- Holds 96 PCR tubes of 0.2 ml upright on a pipetting robot's deck, where a tip visits each one.
- It drops into a nest for the ANSI/SLAS plate footprint, 127.76 x 85.48 mm, with 0.4 mm of play across the short side. A leaf spring pushes on one short end, 1.5 to 6.5 mm above the deck. The nest's rails are 8 mm high.
- Tube places: 12 x 8 at 9 mm pitch. The first is 14.38 and 11.24 mm from the edges.
- Each tube's lower body is a cone of 17 degrees included angle. It should seat where it is 5.6 mm across; its rounded point lies about 10 mm below that.
- Users lift it out by hand, loaded, and wipe it.
- 600 a year, two per robot.

Tubes must stand in the same place every run, so each well has to match the tube's cone instead of only ringing it. I mill the adapter from 6061 plate in two set-ups and anodise it black.

Each well is a 4 mm hole, 11 mm deep, opened to 5.6 mm at the top by a 17 degree cone 5.4 mm long. The tube bears on that cone and its point hangs free. Between neighbouring mouths 3.4 mm of metal remains.

The body is 12 mm high. That leaves a 1 mm floor under the wells, so a leaking tube doesn't wet the deck, and 4 mm stands above the nest's rails for fingers to grip. Outline and corner radius of 3.2 mm follow the plate standard, and the spring bears on a plain vertical end. One long side has a notch, 14 mm wide and 3.5 mm deep.

CAD program (CadQuery, mm):

```python
"""Tube adapter. Takes 96 tubes of 0.2 ml."""

import math
import cadquery as cq

PLATE_L, PLATE_W, PLATE_R, WELL_PITCH = 127.76, 85.48, 3.2, 9  # ANSI/SLAS microplate footprint
ADAPTER_H = 12
PCR_SEAT, PCR_TAPER, PCR_DEPTH = (5.6, 4), 17, 11  # 0.2 ml PCR tube: its cone of 17 degrees lies in the well's
PCR_CONE = (PCR_SEAT[0] - PCR_SEAT[1]) / 2 / math.tan(math.radians(PCR_TAPER / 2))


def pcr_well():
    """Conical seat for a 0.2 ml tube, with its top at the origin."""
    return (
        cq.Workplane("XZ")
        .polyline([
            (0, 0),
            (PCR_SEAT[0] / 2, 0),
            (PCR_SEAT[1] / 2, -PCR_CONE),
            (PCR_SEAT[1] / 2, -PCR_DEPTH),
            (0, -PCR_DEPTH),
        ])
        .close()
        .revolve(360, (0, 0, 0), (0, 1, 0))
        .val()
    )


notch = (
    cq.Workplane("XY")
    .center(0, -PLATE_W / 2 - 0.75)
    .rect(14, 8.5)
    .extrude(ADAPTER_H)
    .edges("|Z")
    .fillet(3.3)
)

plate = (
    cq.Workplane("XY")
    .rect(PLATE_L, PLATE_W)
    .extrude(ADAPTER_H)
    .edges("|Z")
    .fillet(PLATE_R)
    .cut(notch)
)

well = pcr_well()
wells = (
    cq.Workplane("XY", origin=(0, 0, ADAPTER_H))
    .rarray(WELL_PITCH, WELL_PITCH, 12, 8)
    .eachpoint(lambda loc: well.moved(loc), useLocalCoordinates=True, combine=False)
)

result = plate.cut(cq.Workplane(obj=cq.Compound.makeCompound(wells.vals())))
```
